Each end of a gantry has an upright post standing against the end of a short level profile, whose other end is held by the wheel truck. A pair of side plates stiffens this corner; design the plate.

Datum: the post's inner face and the level profile's mid-height, seen from the side. The post is 40 mm deep, from 0 to -40, and starts 20 mm below the datum. The level profile is 40 mm high and runs from 0 to +129. Both have a slot for M8 nuts along the middle of this side, and their faces are flush.

The wheels push up with 500 N at +180, shared by the two plates. Don't count on the bracket inside the corner. Used outdoors; 120 a year, and left and right should be the same part.

One plate carries 250 N. At the post's centreline the lever is 200 mm, so the bending moment is 50 N m, and the plate has to take it through a section with a screw hole.

An L from 5 mm sheet does it. The post's arm is 39 mm wide with a 9 mm hole; its section modulus is 5 x (39³ - 9³) / (6 x 39) = 1,252 mm³, which gives 40 MPa. 5052-H32 stands several times that.

Each arm has two M8 screws, 36 mm apart on the level profile and 38 mm on the post, so the pair resists turning. The arms end 76 mm along and 96 mm up. The outer edges stay 1 mm inside the profiles, so small errors don't show as steps. Corners are rounded by 3 mm. The plate is flat, so turning it over makes the other hand. Laser-cut, tumbled and anodised.

The part in FreeCAD (millimetres):

```python
"""Corner plate. Joins base profile and post."""

import FreeCAD as App
import Part
from FreeCAD import Vector

CLEAR = {3: 3.4, 4: 4.5, 5: 5.5, 6: 6.6, 8: 9, 10: 11}
GRID = 40
HALF = GRID / 2
JOINT_T, JOINT_REACH, JOINT_SCREWS = 5, 76, (22, 58)
CORNER_SCREWS = (40, 78)
CORNER_H = 96

points = [
    (1 - GRID, 1 - HALF),
    (JOINT_REACH, 1 - HALF),
    (JOINT_REACH, HALF - 1),
    (0, HALF - 1),
    (0, CORNER_H),
    (1 - GRID, CORNER_H),
]
outline = [Vector(x, y, -JOINT_T / 2) for x, y in points]
shape = Part.Face(Part.makePolygon(outline + outline[:1]))
plate = shape.extrude(Vector(0, 0, JOINT_T))

# upright edges are the only ones centred on z = 0
corners = [e for e in plate.Edges if abs(e.CenterOfMass.z) < 1e-6]
plate = plate.makeFillet(3, corners)

screws = [(x, 0) for x in JOINT_SCREWS] + [(-HALF, y) for y in CORNER_SCREWS]
for x, y in screws:
    plate = plate.cut(Part.makeCylinder(CLEAR[8] / 2, JOINT_T + 2, Vector(x, y, -JOINT_T / 2 - 1)))

result = plate
Part.show(result)
```
